In a welding robot's elbow a torch cable and four thin leads, 30 mm across together, run through a reducer's hollow shaft that spins at up to 2,850 rpm, and they must never touch it or the belt pulley behind it. The guard for them is fixed to the forearm's flange: from its seat face there, a 34 mm bore leads back into the shaft, whose bore is 36 mm and which starts 5 mm behind the face, and the pulley's back lies 80.5 mm behind it. Three M3 threads lie on a 52 mm circle in the seat; a ring of screw heads leaves 63.5 mm free across. The cables rub as the forearm rolls 150° each way. Yearly need: 1,000.

The cables slide on this piece and a steel shaft spins round it, so it should be slippery, and harmless if touched. Acetal is both, and turns cleanly from bar.

The diameters are squeezed from both sides. A 31 mm bore passes the 30 mm bundle. An outside of 33.9 mm fits the flange's 34 mm bore and stays 1.05 mm clear of the spinning shaft. That leaves a wall of 1.45 mm, enough for a guard that carries no load.

The tube reaches 87 mm back from its seat, 6.5 mm beyond the pulley, so cables that sag there still meet plastic first. The turned ends are chamfered.

In front, a 61 mm flange, 3 mm thick, takes the three M3 screws. It fits inside the ring of screw heads.

The model, in CadQuery:

```python
"""Cable sleeve. X runs forward along its bore; the seat face lies at x = 89, and the tube reaches back from it to x = 2."""

import cadquery as cq

CLEARANCE = {3: 3.4, 4: 4.5, 5: 5.5, 6: 6.6, 8: 9, 16: 18}

TUBE_X = 93
BACK, SEAT, FACE = 2, TUBE_X - 4, TUBE_X - 1  # it stands out behind the pulley
TUBE, FLANGE, BORE = 33.9 / 2, 61 / 2, 31 / 2  # radii
EDGE = 0.5

# Half section (x, radius), each outer corner chamfered
sleeve = (
    cq.Workplane("XY")
    .polyline([
        (BACK, TUBE - EDGE),
        (BACK + EDGE, TUBE),
        (SEAT, TUBE),
        (SEAT, FLANGE - EDGE),
        (SEAT + EDGE, FLANGE),
        (FACE - EDGE, FLANGE),
        (FACE, FLANGE - EDGE),
        (FACE, BORE + EDGE),
        (FACE - EDGE, BORE),
        (BACK + EDGE, BORE),
        (BACK, BORE + EDGE),
    ])
    .close()
    .revolve(360, (0, 0, 0), (1, 0, 0))
)

# Clearance holes
screw_holes = (
    cq.Workplane("YZ", origin=(SEAT, 0, 0))
    .polarArray(52 / 2, 0, 360, 3)
    .circle(CLEARANCE[3] / 2)
    .extrude(FACE - SEAT)
)

result = sleeve.cut(screw_holes)
```
